- Joins a tyre to the gearmotor of a mobile robot's drive wheel. Distances run outward from the motor's output face.
- Motor: output face 50 across, spigot 24 across and 4 long, six M6 threads 11 deep on a circle of 38. The fixed housing is 60 across up to 15 behind the face and 90 across from 24 behind it.
- Tyre: polyurethane band, bore 170, outside 200, from 6 behind the face to 34 in front. It is bonded on with a 0.1 gap.
- Torque: 18 N m running, 50 N m peak, both ways.
- Radial load: up to 1,970 N, the whole loaded robot on one wheel.
- The wheel is taken off from outside with a hexagon key.
- Workshop floors, some coolant. 200 a year.

A round part with one bore, one seat and one bolt circle is lathe work. I turn it from aluminium 6061 in two chuckings, then drill it in a jig. The bare alloy stands some coolant.

The web sits directly on the motor's face and is 8 mm thick. The tyre's middle is 14 mm out from that face, so the wheel load passes only 10 mm from the web's middle. The rest of the hub is an open dish, and the six screw heads lie inside it where a key reaches them.

The rim is 169.8 mm across for the bond and 40 wide, the tyre's full width. It is 6.9 mm thick at the mouth and thickens toward the web.

The 24 mm bore centres the hub on the spigot. At peak torque the screws share 50 / 0.019 = 2,630 N, about 440 N each, which the clamped faces carry by friction.

The model, in CadQuery:

```python
"""Wheel hub. Its axis is z, pointing outward; the motor's output face lies at z = 24."""

import cadquery as cq

BOND_LINE = 0.1
WHEEL_WIDE = 40
WHEEL_RIM_D = 170
WHEEL_IN = 18
WHEEL_WEB = 24
CLEAR = {3: 3.4, 4: 4.5, 5: 5.5, 6: 6.6, 8: 9, 10: 11}

WHEEL_OUT, HUB_R = WHEEL_IN + WHEEL_WIDE, WHEEL_RIM_D / 2 - BOND_LINE
WHEEL_HUB_PROFILE = [(12, WHEEL_WEB + 0.5), (12.5, WHEEL_WEB), (76, WHEEL_WEB), (78, WHEEL_IN), (HUB_R, WHEEL_IN), (HUB_R, WHEEL_OUT - 1), (HUB_R - 1, WHEEL_OUT),
                     (78, WHEEL_OUT), (74, WHEEL_WEB + 8), (12, WHEEL_WEB + 8)]

result = (
    cq.Workplane("XZ")
    .polyline(WHEEL_HUB_PROFILE)
    .close()
    .revolve(360, (0, 0, 0), (0, 1, 0))
    .copyWorkplane(cq.Workplane("XY", origin=(0, 0, WHEEL_WEB + 8)))
    .polarArray(38 / 2, 0, 360, 6)
    .hole(CLEAR[6], 8)
)
```
